We need a diagonal that stiffens a display figure's trunk frame against rocking on its central column.

Heights are above the ground, and distances forward from the column's middle. The column is an 80 mm square tube with its front face at 40 mm. The diagonal meets that face with its middle line at a height of 770 mm. Its other end meets the flat underside of a 40 mm square cross-tube, 1,060 mm high and centred 230 mm forward. The cross-tube's corners are rounded by 4 mm.

When somebody hangs on the figure's tail, the upper end is pulled with 3.8 kN vertically; the cross-tube's own frame takes the horizontal part. The space around is free. Conditions are damp but sheltered. One per figure, 24 a year.

The middle line rises 290 mm over 190 mm, so it is 346.7 mm long and leans 33.2° from upright. A vertical pull of 3.8 kN becomes 3.8 / 0.836 = 4.5 kN along it.

I use 40 × 40 × 2 square tube in S235, which carries that at about 15 MPa. Its flat sides weld easily to both neighbours, and besides a drain hole it needs only two saw cuts: 56.8° from square at the column and 33.2° at the cross-tube.

The slanted upper end is 48 mm long, 4 mm more than the cross-tube on each side. Its front and rear walls therefore miss the tube, and the two side walls make the joint. With 32 mm of flat contact each, the stress there is 4.5 kN / (2 × 32 × 2 mm²) = 35 MPa. The brace is painted, but only outside. Where its front and rear walls miss the cross-tube, slots about 3 mm wide let water in, and without a drain the foot welded to the column would hold it. So the tube has an 8 mm hole in its underside, centred 10 mm from the column, measured along the slope. That leaves 6 mm of wall for the weld. The mean stress across the drilled section is about 16 MPa, and at the hole's edge about three times that, 48 MPa; S235 yields at 235 MPa.

The model, in CadQuery:

```python
"""Front brace, drawn upright: its middle line runs up z from the origin, which is where it meets the column's front face.

FRONT_BRACE_PLACE sets it in the figure, where z is the height above the ground and y runs backward from the column's middle, so that forward is negative.
"""

import math
import cadquery as cq

X, Y, Z = cq.Vector(1, 0, 0), cq.Vector(0, 1, 0), cq.Vector(0, 0, 1)


def strut(start, end, start_face, end_face):
    """The length and the two mitres of a square tube in the middle plane from start to end, mitred to the faces that it meets, and its place."""
    way = (end - start).normalized()
    side = X.cross(way)
    mitres = [round(math.degrees(math.atan(-face.dot(side) / face.dot(way))), 2) for face in (start_face, end_face)]
    return (round((end - start).Length, 2), *mitres), cq.Location(cq.Plane(start, side, way))


POST_SIZE = 80
TRUSS, TRUSS_WALL = 40, 2
KEEL_Z = 1080
KEEL_BOTTOM = KEEL_Z - TRUSS / 2
UPRIGHT_YS, BRACE_Z = (-230, 300, 840), 770
BRACE_DRAIN, BRACE_DRAIN_UP = 8, 10  # a hole in the underside, centred so far up the slope from the column
FRONT_BRACE, FRONT_BRACE_PLACE = strut(cq.Vector(0, -POST_SIZE / 2, BRACE_Z), cq.Vector(0, UPRIGHT_YS[0], KEEL_BOTTOM), Y, Z)

length, start_mitre, end_mitre = FRONT_BRACE
start_slope = math.tan(math.radians(start_mitre))
end_slope = math.tan(math.radians(end_mitre))
inside = TRUSS - 2 * TRUSS_WALL
stock_length = length + 4 * TRUSS

base = cq.Workplane("XY", origin=(0, 0, -2 * TRUSS))
bore = base.rect(inside, inside).extrude(stock_length).edges("|Z").fillet(TRUSS_WALL)
stock = base.rect(TRUSS, TRUSS).extrude(stock_length).edges("|Z").fillet(2 * TRUSS_WALL).cut(bore)

# side view between the two mitres, wider than the tube
mitred = (
    cq.Workplane("XZ")
    .polyline([
        (-TRUSS, -TRUSS * start_slope),
        (TRUSS, TRUSS * start_slope),
        (TRUSS, length + TRUSS * end_slope),
        (-TRUSS, length - TRUSS * end_slope),
    ])
    .close()
    .extrude(TRUSS, both=True)
)

drain = (
    cq.Workplane("YZ", origin=(TRUSS / 2, 0, TRUSS / 2 * start_slope + BRACE_DRAIN_UP))  # the underside faces +x
    .circle(BRACE_DRAIN / 2)
    .extrude(1.5 * TRUSS_WALL, both=True)
)

result = stock.intersect(mitred).cut(drain)
```
